- Job: hold one end of the pivot on which a robot's sprung drive wheel swings. Two of these face each other on each wheel arm.
- Above it: the flat underside of a 6 mm steel base plate with M6 threads, 18 mm apart, in a line 19 mm from the pivot sleeve's end face.
- Pivot: an M6 bolt, 50 mm below that underside and midway between the threads. It clamps a 12 mm sleeve against this part.
- Loads at the bolt: 400 N up or down, 300 N fore and aft, 100 N along the bolt.
- Room: the tyre leaves 24 mm behind the bolt's axis.
- Splashes from mopped floors.
- 8,000 a year.

The bolt hangs 50 mm below a flat plate, so an L does the job: a foot against the plate and a cheek going down. It is laser-cut from 4 mm S235 and bent once, then zinc plated against floor water.

The foot is 36 mm wide, 18 mm to either side of the bolt, which keeps it off the tyre. The foot carries the load, and bends most at the screw line. 400 N acts 17 mm from that line, or 6.8 N m, and 100 N along the bolt adds 5 N m. The two holes leave 22.8 mm of the width there. On 22.8 x 4² / 6 = 61 mm³ that makes about 194 MPa, 83% of yield: it holds, with little to spare.

Fore-and-aft force bends the cheek edgewise, where it is stiff, so it can taper to a 12 mm radius round the bolt. It also twists the foot by 300 N x 50 mm = 15 N m, as far as the screw heads, which take the twist. On 0.31 x 36 x 4² = 179 mm³ that is 84 MPa of shear. With the bending at the heads' near edge, 9.8 N m on the full width or 102 MPa, it comes to about 178 MPa, 76% of yield. All three holes are 6.6 mm, which lets the pair line up on the sleeve before the screws are tightened.

The part in FreeCAD (millimetres):

```python
"""Pivot cheek, drawn upside down: the foot's seat against the base plate is z = 0, the cheek rises from it to the bolt, and the sleeve bears on y = 0."""

import FreeCAD as App
import Part
from FreeCAD import Vector

PLATE_Z = 100
PIVOT = (110, 50)
CHEEK_T, CHEEK_END_R, CHEEK_WIDE, CHEEK_SCREWS = 4, 12, 36, [(-9, 19), (9, 19)]
CLEAR = {2.9: 3.4, 3: 3.4, 3.5: 4, 4: 4.5, 5: 5.5, 6: 6.6, 8: 9}


def fold(wide, t, radius):
    """Bends the sheet from the cheek's lower edge to the foot."""
    start = t + radius
    edge = Part.makePolygon([Vector(x, y, start) for x, y in ((-wide / 2, 0), (wide / 2, 0), (wide / 2, t), (-wide / 2, t), (-wide / 2, 0))])
    return Part.Face(edge).revolve(Vector(0, start, start), Vector(1, 0, 0), 90)


def flange(wide, t, long, corner):
    """A bend and the flat after it."""
    flat = Part.makeBox(wide, long, t, Vector(-wide / 2, 2 * t, 0))
    far = 2 * t + long
    corners = [e for e in flat.Edges if abs(e.BoundBox.ZLength - t) < 0.01 and abs(e.CenterOfMass.y - far) < 0.01 and abs(abs(e.CenterOfMass.x) - wide / 2) < 0.01]
    return [fold(wide, t, t), flat.makeFillet(corner, corners)]


wide = CHEEK_WIDE
high = PLATE_Z - PIVOT[1]
screws = CHEEK_SCREWS

t = CHEEK_T
edge = Part.makePolygon([
    Vector(CHEEK_END_R, 0, high),
    Vector(wide / 2, 0, 3 * t),
    Vector(wide / 2, 0, 2 * t),
    Vector(-wide / 2, 0, 2 * t),
    Vector(-wide / 2, 0, 3 * t),
    Vector(-CHEEK_END_R, 0, high),
])
end = Part.Arc(Vector(-CHEEK_END_R, 0, high), Vector(0, 0, high + CHEEK_END_R), Vector(CHEEK_END_R, 0, high)).toShape()
cheek = Part.Face(Part.Wire(edge.Edges + [end])).extrude(Vector(0, t, 0))
cheek = cheek.multiFuse(flange(wide, t, 21, 4)).removeSplitter()

cheek = cheek.cut(Part.makeCylinder(CLEAR[6] / 2, t + 2, Vector(0, -1, high), Vector(0, 1, 0)))
for x, y in screws:
    cheek = cheek.cut(Part.makeCylinder(CLEAR[6] / 2, t + 2, Vector(x, y, -1)))

result = cheek
Part.show(result)
```
